- Function: click a loaded rack tray into its end position; a hand pull or push must free it. Two work together and should hold about 27 N.
- Datum: screw axis at y = 0; z = 0 on the 11 mm spacer under the piece. An M4 screw and a second 11 mm spacer clamp it.
- Fixed rail: flat face at z = −3, ending at y = −16.
- Sliding web: face at z = 4, with 0.2 mm of play.
- Moving catch: a bearing flange 11.5 mm wide, between z = 2.0 and 3.8. At rest it lies from y = 31 to 55; it arrives from larger y and leaves the same way.
- Width available: 15 mm.
- Greased, indoor; 1,000 strokes.
- 12,000 a year.

The catch leaves little depth, so the spring is a long, thin leaf: 0.8 mm hard stainless 301, 10 mm wide.

Its crown peaks at z = 3.5, y = 57, just past the flange's resting edge. That is 0.5 mm short of the sliding web, and the flange must press it down 1.5 mm to pass. Beyond the crown, the leaf slopes down to a foot that slides on the rail. Supported at both ends it has a rate of about 18 N/mm, so the flange meets 27 N across the leaf.

The faces of the crown slope at 40° on the screw's side and 12° on the other. The steep one does the holding, about 14 N a leaf with friction, to be tested.

The foot carries about 13 N at 28 mm from the crown: 13 × 28/1.07 mm³ = 340 MPa, low for hard 301.

It is blanked along the strip and bent three times at 3.2 mm radius, four thicknesses, across the grain. Tumbling smooths the edges.

The part in OpenSCAD (millimetres):

```openscad
// Detent spring. The screw stands at the origin; the leaf runs along y, its crown toward +z.

$fn = 96;
eps = 0.01;

PARKED = 43;  // from the screw to the middle of the resting flange
SPACER_BORE = 4.3;
SPACER_T = 3;
LEAF_T = 0.8;
LEAF_W = 10;
LEAF_R = 3.2;
LEAF_CORNER = 2;
LEAF_HEEL = 8;  // from the screw to one end
LEAF_TOE = 4;   // from the foot, which slides on the rail, to the other
CROWN_Y = PARKED + 14;
CROWN_Z = 3.5;
CATCH_ANGLE = 40;
LEAD_ANGLE = 12;

function heading(p, q) = atan2(q.y - p.y, q.x - p.x);
function left(a) = [-sin(a), cos(a)];
function reversed(list) = [for (i = [len(list) - 1 : -1 : 0]) list[i]];

// The arc around corner p, where the heading turns from a to b, at distance d from the sheet's near face.
function bend(p, a, b, t, r, d) =
    let (
        k = b > a ? r + t : -r,  // from the near face to the bend's centre, positive to the left
        centre = p + k * (left(a) + left(b)) / (1 + cos(b - a)),
        steps = ceil(abs(b - a) * $fn / 360)
    )
    [for (i = [0 : steps]) centre + (d - k) * left(a + (b - a) * i / steps)];

// One face of the sheet, at distance d to the left of the path.
function face(path, t, r, d) =
    let (
        last = len(path) - 1,
        along = [for (i = [0 : last - 1]) heading(path[i], path[i + 1])]
    )
    [
        path[0] + d * left(along[0]),
        for (i = [1 : last - 1]) each bend(path[i], along[i - 1], along[i], t, r, d),
        path[last] + d * left(along[last - 1])
    ];

// The section of a sheet that is bent along a path of corners, the metal lying to its left.
module bent(path, t, r) {
    polygon(concat(face(path, t, r, 0), reversed(face(path, t, r, t))));
}

// The corners (y, z) of a detent spring's underside: heel, knee, crown, foot and toe.
function leaf_path() =
    let (
        reach = LEAF_R / cos((CATCH_ANGLE + LEAD_ANGLE) / 2),  // from the crown's centre to its corner
        crown_y = CROWN_Y - reach * sin((CATCH_ANGLE - LEAD_ANGLE) / 2),
        crown_z = CROWN_Z - LEAF_T - LEAF_R + reach * cos((CATCH_ANGLE - LEAD_ANGLE) / 2),
        foot_z = -SPACER_T - (LEAF_R + LEAF_T) * (1 / cos(LEAD_ANGLE) - 1),
        foot_y = crown_y + (crown_z - foot_z) / tan(LEAD_ANGLE)
    )
    [
        [-LEAF_HEEL, 0],
        [crown_y - crown_z / tan(CATCH_ANGLE), 0],
        [crown_y, crown_z],
        [foot_y, foot_z],
        [foot_y + LEAF_TOE * cos(LEAD_ANGLE), foot_z + LEAF_TOE * sin(LEAD_ANGLE)]
    ];

// Cuts both corners round at an end of the leaf that lies at y = 0 and faces +y.
module end_corners() {
    for (side = [0, 1])
        mirror([side, 0, 0])
            translate([LEAF_W / 2 - LEAF_CORNER, -LEAF_CORNER, -eps])
                linear_extrude(LEAF_T + 2 * eps)
                    difference() {
                        square(LEAF_CORNER + eps);
                        circle(LEAF_CORNER);
                    }
}

module leaf() {
    path = leaf_path();
    toe = path[len(path) - 1];

    difference() {
        rotate([90, 0, 90])
            linear_extrude(LEAF_W, center = true)
                bent(path, LEAF_T, LEAF_R);

        translate([0, -LEAF_HEEL, 0])
            rotate([0, 0, 180])
                end_corners();
        translate([0, toe.x, toe.y])
            rotate([LEAD_ANGLE, 0, 0])
                end_corners();

        translate([0, 0, -eps])
            cylinder(d = SPACER_BORE, h = LEAF_T + 2 * eps);
    }
}

leaf();
```
